- 400 a year, four to a small indoor quadcopter that crashes daily.
- Job: carry one motor under its duct ring, and come off by hand when it or the motor breaks.
- Datum: motor axis and the motor's seat (z = 0, up).
- Motor: 13.8 mm across, with three M1.4 threads 1.6 deep on a 6.6 mm circle. The shaft's end stands 0.3 below the seat. The leads leave toward the craft's centre.
- Ring: outer face at 22.8 mm radius, underside at z = 10. It has three eyes 120 degrees apart, one pointing away from the craft's centre. Each opening is 4.6 wide, from 22.8 to 24.7 mm radius, and 2.2 high. Two ledges on its inner side stand 0.6 out and leave a 3.3 mm gap.
- Load: 0.33 N of thrust upward; a 200 g stop downward with 3.7 g of motor and propeller.

The part has to hold like a frame and let go like a clip, so it is a pad with three sprung arms. I sinter it in PA12, already bowed: the nylon bends without cracking and the curved arms need no supports.

The 1.5 mm pad lets a 3 mm screw reach 1.5 mm into the motor's 1.6 mm threads. A 3.5 mm hole clears the shaft.

Each arm is 4 mm wide and thins to a 1 mm tongue. It is made 0.8 mm short of the ring, so it presses on it without rattle. The 4.3 mm arrow head snaps over the ledges, and the 3.1 mm neck sits between them. Ears 6 mm wide under the eye take the thrust.

With screws and its own half gram, a 200 g stop pulls 8.6 N, or 2.9 N an arm. Over 16 mm that bends the arm, 4 x 1.6 mm at the pad's edge, to 27 MPa; the nylon breaks near 48.

CAD program (CadQuery, mm):

```python
"""Motor spider. Pad and three sprung arms, from the pad's underside. Each tongue snaps up through an eye. The ears under the eye take the
thrust, and its bar stops the arm from spreading; the head over its ledges takes a landing, which draws the neck harder against the ring."""

import math
import cadquery as cq

PRINT_PLAY, LEAD_IN = 0.2, 0.3
FRAME_Z = 27
DUCT_R = 22.8
EYE_H = 2.2
LEDGE_GAP = 3.3
SEAT_Z = 17
PAD_D, PAD_T = 13.6, 1.5
PAD_RELIEF_D = 3.5
MOTOR_PCD = 6.6
MOTOR_SCREW_CLEAR = 1.6
ARMS, ARM_W, TONGUE_T = 3, 4, 1
ARM_BOW_R, ARM_BOW, ARM_KNEE_R = 22.5, 54, 4  # of the underside
EAR_W, EAR_H = 6, 1.4
HEAD_W, HEAD_TIP_W, HEAD_L, HEAD_LEAN = 4.3, 2, 4, 15  # the head leans 6 degrees more on the sprung arm
ARM_T, ARM_PRELOAD = 1.6, 0.8  # each arm is drawn this far into the ring that it presses on

ring = FRAME_Z - SEAT_Z + PAD_T
bow, lean = math.radians(ARM_BOW), math.radians(HEAD_LEAN)
inner = DUCT_R - ARM_PRELOAD
outer = inner + TONGUE_T
root = outer - ARM_BOW_R * math.sin(bow) - ARM_KNEE_R * (1 - math.sin(bow))
hook = ring + EYE_H + PRINT_PLAY
head_x, head_z = HEAD_L * math.sin(lean), HEAD_L * math.cos(lean)
knee_z = ARM_BOW_R - (ARM_BOW_R - ARM_KNEE_R) * math.cos(bow)
knee_mid = (bow + math.pi / 2) / 2


def on_bow(r, angle):
    """Point at radius r about the bow's centre, at an angle from straight down."""
    return root + r * math.sin(angle), ARM_BOW_R - r * math.cos(angle)


def on_knee(r, angle):
    """Point at radius r about the knee's centre, at an angle from straight down."""
    return outer - ARM_KNEE_R + r * math.sin(angle), knee_z - r * math.cos(angle)


# Side view: the arm thins from the pad to the knee
arm = (
    cq.Workplane("XZ")
    .lineTo(root, 0)
    .threePointArc(on_bow(ARM_BOW_R, bow / 2), on_bow(ARM_BOW_R, bow))
    .threePointArc(on_knee(ARM_KNEE_R, knee_mid), (outer, knee_z))
    .lineTo(outer, hook)
    .lineTo(outer + head_x, hook + head_z)
    .lineTo(inner + LEAD_IN + head_x, hook + head_z)
    .lineTo(inner + 0.75 * head_x, hook + 0.75 * head_z)
    .lineTo(inner, hook)
    .lineTo(inner, knee_z)
    .threePointArc(on_knee(ARM_KNEE_R - TONGUE_T, knee_mid), on_knee(ARM_KNEE_R - TONGUE_T, bow))
    .threePointArc(on_bow(ARM_BOW_R - ARM_T, bow / 2), (root, PAD_T))
    .lineTo(0, PAD_T)
    .close()
    .extrude(EAR_W / 2, both=True)
)

# Outline: ears, neck and arrow head
neck = LEDGE_GAP - PRINT_PLAY
side = [(ARM_W, 0), (ARM_W, ring - 2 * EAR_H), (EAR_W, ring - EAR_H), (EAR_W, ring), (neck, ring), (neck, hook),
        (HEAD_W, hook), (HEAD_W, hook + TONGUE_T), (HEAD_TIP_W, hook + head_z)]
outline = [(w / 2, z) for w, z in side] + [(-w / 2, z) for w, z in reversed(side)]
arm = arm.intersect(cq.Workplane("YZ").polyline(outline).close().extrude(outer + HEAD_L))

spider = cq.Workplane("XY").circle(PAD_D / 2).extrude(PAD_T)
for i in range(ARMS):
    spider = spider.union(arm.rotate((0, 0, 0), (0, 0, 1), i * 360 / ARMS))

holes = (
    cq.Workplane("XY")
    .circle(PAD_RELIEF_D / 2)
    .polarArray(MOTOR_PCD / 2, 0, 360, ARMS)
    .circle(MOTOR_SCREW_CLEAR / 2)
    .extrude(ring)
)

result = spider.cut(holes)
```
